- Joins a sludge robot's suction mouth to its pipe, so that the mouth can be taken off.
- Datum: the joint face and the pipe's axis.
- Facing flange: 163 mm in diameter and 10 thick, bore 120, with an O-ring in its own groove between diameters of 125 and 133. Six M6 × 20 cap screws come through it on a 148 mm circle.
- Behind: a tube of 130 mm outside and 120 inside. It is 20 long and ends at a wide plate, so screws are worked from the other side only.
- Load: 2.3 kN pushes back on the mouth, 190 mm below the joint's centre and 100 beside it, or 490 N m.
- Vacuum to 0.9 bar; gritty oil sludge.
- 20 a year.

The screws are worked from one side only, so they thread into this ring. A 20 mm screw through the 10 mm facing flange leaves 10 mm, and the ring is 10 mm thick to use all of it.

The 490 N m loads the furthest screw most: 490 N m × 74 mm over 3 × 74² mm² is about 2.2 kN, far below what a stainless M6 bears.

The joint face stays plain, because the O-ring has its groove in the other flange. The bore is 120 mm, the same as the tube's, so grit meets no step. The outside is 163 mm, flush with its partner, and leaves 4.5 mm outside the threads.

It is a flat ring of 304, so it is laser-cut from plate, and the six holes are drilled and tapped.

The part in FreeCAD (millimetres):

```python
"""Mouth flange."""

import math
import FreeCAD as App
import Part
from FreeCAD import Vector

PIPE_D = 130
PIPE_T = 5
FLANGE_D, FLANGE_T, FLANGE_BOLTS, FLANGE_BOLT_R = 163, 10, 6, 74


def polar(centre, r, angle):
    return centre[0] + r * math.cos(math.radians(angle)), centre[1] + r * math.sin(math.radians(angle))


def holes(spots, d):
    """Round holes through the flange."""
    return [Part.makeCylinder(d / 2, FLANGE_T, Vector(x, y, 0)) for x, y in spots]


PIPE_BORE = PIPE_D - 2 * PIPE_T
FLANGE_HOLES = [polar((0, 0), FLANGE_BOLT_R, 360 / FLANGE_BOLTS * (k + 0.5)) for k in range(FLANGE_BOLTS)]
d = 6

flange = Part.makeCylinder(FLANGE_D / 2, FLANGE_T)
flange = flange.cut(holes([(0, 0)], PIPE_BORE) + holes(FLANGE_HOLES, d))

result = flange
Part.show(result)
```
